- Turns the arm of a belt tensioner against the belt, and presses the arm axially away from the housing with about 250 N.
- Datum: pivot axis; z = 0 at the middle of the upper end's wire, housing roof at z +3.5.
- Upper end: radial slot in the housing, 11.5 mm wide, from radius 30.5 outward; one side takes the reaction. The end may reach radius 36.
- Lower end: straight, at z -35, centreline 20 mm from the axis and square to a direction 32° anticlockwise of the slot, seen from above, with the arm on its free stop. It bears on a post and, about 23 mm on, on a damper shoe.
- Room: hub radius 16.7 inside; shoe from radius 30 outside. Inside the top turn, the housing has a curved seat of radius 22.5, 20° long and centred 85° anticlockwise of the slot; the coil lies on it.
- Axial seats: housing ribs over the first turn, stepped down at a pitch of 6.8 mm, and arm ribs under the last half turn.
- Torque: 29 N·m or more at mid-travel, with as little change over the 36° swing as the room allows.
- Salt and damp, -40 to 100 °C. Yearly need: 100,000.

Little change of torque calls for much wire, and the height allows 4.8 turns at 51 mm mean diameter. Spring steel of 6 mm square section has a modulus of 36 mm³, more than 7 mm round wire, and is 1 mm lower in each turn.

At about 0.47 N·m per degree and 51° of wind-up on the free stop, it gives 32.5 N·m at mid-travel. At the end of the swing it gives 41 N·m, or 41,000 / 36 = 1,140 MPa.

The coil is left-handed, so the load winds it tighter, away from the shoe. The fitted pitch is 6.8 mm; it is coiled at 9 mm, which provides the axial force. The program shows the spring fitted, with the arm on the free stop and the 51° already wound up. It must be coiled with 51° less, which is 4.7 turns at 52.5 mm mean diameter; coiled as drawn, it would give no torque on the free stop. The last half turn falls faster, so that the leg passes under the coil. The bends are R10 at the tang and R18 at the leg. It is coiled in one run, stress relieved and phosphated.

The part in CadQuery (millimetres):

```python
"""Spring. The coil starts on +x at z = 0, and runs down anticlockwise."""

from math import asin, cos, degrees, radians, sin
import cadquery as cq

WINDOW_W = 11.5
WIRE, WIRE_CORNER = 6, 0.5
TANG_Z, TANG_TIP, TANG_BEND_R = 47.5, 36, 10
COIL_R, COIL_PITCH, COIL_ANGLE = 25.5, 6.8, 1737  # left-hand; it ends where the damper pushes the arm the same way as the belt
END_ANGLE = 180  # the last of the coil falls faster, so that the leg passes under it
LEG_R, LEG_BEND, LEG_Z, LEG_REACH = 18, 74, 12.5, 18  # the lower end turns in to a straight leg
TANG_SIDE = (WINDOW_W - WIRE) / 2
TANG_ANGLE = degrees(asin((TANG_SIDE + TANG_BEND_R) / (COIL_R + TANG_BEND_R)))
TANG_L = TANG_TIP - (COIL_R + TANG_BEND_R) * cos(radians(TANG_ANGLE))
EVEN_ANGLE = COIL_ANGLE - END_ANGLE
END_PITCH = ((TANG_Z - LEG_Z) * 360 - COIL_PITCH * EVEN_ANGLE) / END_ANGLE
LEG_ROOT = (COIL_R - LEG_R) * sin(radians(LEG_BEND))

AXIS = (0, 0, 0), (0, 0, 1)


def bend(radius, angle):
    """An anticlockwise arc from the coil's start: outward, or inward if the radius is negative."""
    middle, end = (
        (COIL_R + radius * (1 - cos(a)), -radius * sin(a))
        for a in (radians(angle / 2), radians(angle))
    )
    return cq.Workplane("XY").moveTo(COIL_R, 0).threePointArc(middle, end)


def coil(pitch, angle):
    """A length of coil that starts on +x at z = 0."""
    helix = cq.Wire.makeHelix(
        pitch, pitch * angle / 360, COIL_R, dir=cq.Vector(0, 0, -1), lefthand=True
    ).rotate(cq.Vector(0, 0, 0), cq.Vector(0, 0, 1), 180)
    return wire.sweep(helix, isFrenet=True)


section = cq.Sketch().rect(WIRE, WIRE).vertices().fillet(WIRE_CORNER).reset()
wire = cq.Workplane("XZ", origin=(COIL_R, 0, 0)).placeSketch(section)

tang = wire.sweep(bend(TANG_BEND_R, 90 - TANG_ANGLE).polarLine(TANG_L, -TANG_ANGLE))
last = (
    coil(END_PITCH, END_ANGLE)
    .rotate(*AXIS, EVEN_ANGLE)
    .translate((0, 0, -COIL_PITCH * EVEN_ANGLE / 360))
)
leg = (
    wire.sweep(bend(-LEG_R, LEG_BEND).polarLine(LEG_ROOT + LEG_REACH, 90 + LEG_BEND))
    .rotate(*AXIS, COIL_ANGLE)
    .translate((0, 0, LEG_Z - TANG_Z))
)

result = tang.union(coil(COIL_PITCH, EVEN_ANGLE)).union(last).union(leg)
```
